Weld nuts slide down a curved chute to a pick-up point. Two side rails guide them, and this is the rail. The nuts are 14 mm square and 7.5 mm thick over their projections.

Datum: the feed axis, where it crosses the chute's floor. The floor runs straight from below the axis to 13 mm above it, curves back at 83 mm radius through 52°, then runs 23 mm straight to the mouth. A stopper's rounded corners reach up to 11 mm below the axis.

The rails stand 15 mm apart between floor and cover, and the whole chute may be 32 mm wide. M4 screws pass through floor, rail and cover at 5° and 32° of the curve and 16 mm from the mouth. The floor has 3 mm holes 4 mm below the axis and 9 mm from the mouth, to locate the rail. Nuts arrive from a hose that may sit slightly off line. 800 rails a year.

Cutting the rail from plate, standing on edge, turns the curve into a flat profile: the laser cuts both curved edges and nothing is bent. The profile is 8.5 mm high, which gives the nuts 1 mm over their projections. The 8 mm plate is the rail's width. It leaves 1.75 mm beside a 4.5 mm screw hole, and two rails with the 15 mm passage make 31 mm.

The rail starts 10.5 mm below the feed axis, half a millimetre clear of the stopper's corners. Two 3 mm holes take spring pins from the floor, so the passage keeps its width with the cover off. All five holes are drilled edgewise in a jig.

At the mouth both side faces are flared by 1.5 mm at 30°, so nuts do not catch where they leave the hose. Only one flare works on each side, but flaring both lets one part serve left and right. S235, blackened.

The model, in build123d:

```python
"""Chute rail, drawn astride the feed axis: x out from the floor, y up. In place, its middle stands 11.5 mm to the left or right of the axis."""

from math import cos, radians, sin, tan
from build123d import *

CLEARANCE = {3: 3.4, 4: 4.5, 5: 5.5, 6: 6.6, 8: 9, 12: 13}
SHEET = 2
HEAD_SCREW = 4
PASSAGE_H = 8.5
CHUTE_RAIL_T, CHUTE_COVER_T = 8, 4
CHUTE_R, CHUTE_ANGLE, CHUTE_ARC_FROM, CHUTE_STRAIGHT = 83, 52, 13, 23
CHUTE_RAIL_FROM = -10.5
CHUTE_FIXING_ANGLE, CHUTE_SCREW_ANGLE, CHUTE_SCREW_BACK = 5, 32, 16
MOUTH_ANGLE = 30
RAIL_FLARE = 1.5
RAIL_PIN_D = 3
RAIL_PIN_LOW, RAIL_PIN_BACK = -4, 9  # two pins fix each rail on the floor
CHUTE_DEPTH = SHEET + PASSAGE_H + CHUTE_COVER_T


def frame(origin, z_dir, x_dir=None):
    return Location(Plane(origin=origin, x_dir=x_dir, z_dir=z_dir))


def on_chute(angle, height=0, beyond=0, across=0):
    """A place on the chute: x along the passage toward the inlet, y across it, z outward from its floor."""
    out, along = Vector(cos(radians(angle)), sin(radians(angle))), Vector(-sin(radians(angle)), cos(radians(angle)))
    return frame(Vector(-CHUTE_R, CHUTE_ARC_FROM, across) + out * (CHUTE_R + height) + along * beyond, out, along)


def chute_side(low, high, start):
    """The side view of a layer of the chute, between two heights over the passage's floor."""
    with BuildSketch(mode=Mode.PRIVATE) as side:
        with BuildLine():
            for height in (low, high):
                arc = [on_chute(angle, height).position for angle in (0, CHUTE_ANGLE / 2, CHUTE_ANGLE)]
                Line((height, start), arc[0])
                ThreePointArc(*arc)
                Line(arc[2], on_chute(CHUTE_ANGLE, height, CHUTE_STRAIGHT).position)
            Line((low, start), (high, start))
            Line(*[on_chute(CHUTE_ANGLE, height, CHUTE_STRAIGHT).position for height in (low, high)])
        make_face()
    return side.sketch


def chute_screw_places(across):
    return [on_chute(CHUTE_SCREW_ANGLE, across=across), on_chute(CHUTE_ANGLE, beyond=CHUTE_STRAIGHT - CHUTE_SCREW_BACK, across=across)]


def chute_fixing_place(across):
    return on_chute(CHUTE_FIXING_ANGLE, across=across)


def rail_pin_places(across):
    return [on_chute(0, beyond=RAIL_PIN_LOW - CHUTE_ARC_FROM, across=across), on_chute(CHUTE_ANGLE, beyond=CHUTE_STRAIGHT - RAIL_PIN_BACK, across=across)]


MOUTH = on_chute(CHUTE_ANGLE, beyond=CHUTE_STRAIGHT)
MOUTH_SLOPE = tan(radians(MOUTH_ANGLE))

with BuildPart() as rail:
    extrude(chute_side(0, PASSAGE_H, CHUTE_RAIL_FROM), amount=CHUTE_RAIL_T / 2, both=True)
    end = rail.faces().sort_by(MOUTH.x_axis)[-1]  # flared on both faces, so that one rail serves left and right
    chamfer(end.edges().filter_by(MOUTH.z_axis), RAIL_FLARE, RAIL_FLARE / MOUTH_SLOPE, reference=end)
    with Locations(*rail_pin_places(0)):
        Cylinder(RAIL_PIN_D / 2, 3 * CHUTE_DEPTH, mode=Mode.SUBTRACT)
    with Locations(*chute_screw_places(0), chute_fixing_place(0)):
        Cylinder(CLEARANCE[HEAD_SCREW] / 2, 3 * CHUTE_DEPTH, mode=Mode.SUBTRACT)

result = rail.part
```
